The oxygen supply hose of a cutting machine screws onto this connection. Hose side: M16 × 1.5, right-handed, for a nut that draws a coned hose nipple into the end.

Machine side: a forged brass gas block with a flat round boss, 20 mm across. In the boss is a socket 12 mm wide and 4 deep, then a 4.5 mm gas way. The fuel connection stands parallel, 42 mm away. The joint to the block must be permanent and gas-tight at 6 bar.

Users tighten the hose with a spanner and often don't hold the block. Everything touching the gas has to be free of oil. 3,000 a year.

Spanner torque is the danger here, since it would twist the permanent joint. The part is therefore turned from 19.05 mm hexagon brass, and a 6 mm length of hexagon stays as a hold for a second spanner. At 22 mm across corners it leaves room beside the fuel connection.

A spigot 11.85 mm across and 4 long fits the block's socket, and the hexagon's face rests on the boss. That leaves a gap of (12 − 11.85) / 2 = 0.075 mm a side, where silver brazing with flux wants about 0.05 to 0.12. A closer spigot of 11.95 mm would leave only 0.025 mm; the joint might not fill, and could leak oxygen. Brass brazes to the forged block and is a usual choice for oxygen.

The bore is 6 mm, wider than the 4.5 mm way behind it, so it doesn't throttle the flow. At the hose end it opens in a 90° cone to 11 mm, which seats the hose nipple. The M16 thread is 11.5 mm long, with a 13.8 mm relief before the hexagon so the nut can run fully on.

CAD program (build123d, mm):

```python
"""Oxygen inlet."""

import math
from build123d import *

BRAZE_GAP = 0.15  # off the diameter of the brazed spigot
INLET_AF = 19.05


def outline(plane, corners, radius=0):
    with BuildSketch(plane) as sketch:
        Polygon(*corners, align=None)
        if radius:
            fillet(sketch.vertices(), radius)
    return sketch.sketch


def turn(section, place=Location(), mode=Mode.ADD):
    """Revolves a half section, given as (diameter, z) corners, about the z axis of place."""
    corners = [(d / 2, z) for d, z in section]
    sketch = outline(Plane(place * Plane.XZ.location), corners)
    revolve(sketch, Axis(place.position, Plane(place).z_dir), mode=mode)


def across_corners(flats):
    return flats / math.cos(math.pi / 6)


def hexagon_corners(flats, start, end, notched=False):
    """The stretch of a half section that chamfers a hexagon; a notch in its corners marks a left-hand thread."""
    corners, middle = across_corners(flats), (start + end) / 2
    edge = round((corners - flats) * 0.35, 1)
    notch = [(corners + 0.1, middle - 0.55), (flats + 0.5, middle - 0.55), (flats + 0.5, middle + 0.55), (corners + 0.1, middle + 0.55)] * notched
    return [(flats - 0.4, start), (corners + 0.1, start + edge), *notch, (corners + 0.1, end - edge), (flats - 0.4, end)]


def from_hexagon_bar(flats):
    with BuildSketch() as bar:
        RegularPolygon(flats / 2, 6, major_radius=False)
    extrude(bar.sketch, 100, both=True, mode=Mode.INTERSECT)


notched = False

with BuildPart() as nipple:  # M16 x 1.5 hose connection
    turn([(6, -4), (11, -4), (12 - BRAZE_GAP, -3.5), (12 - BRAZE_GAP, 0), *hexagon_corners(INLET_AF, 0, 6, notched), (13.8, 6), (13.8, 8.5), (16, 8.5), (16, 19), (14, 20), (11, 20), (6, 17.5)])
    from_hexagon_bar(INLET_AF)

result = nipple.part
```
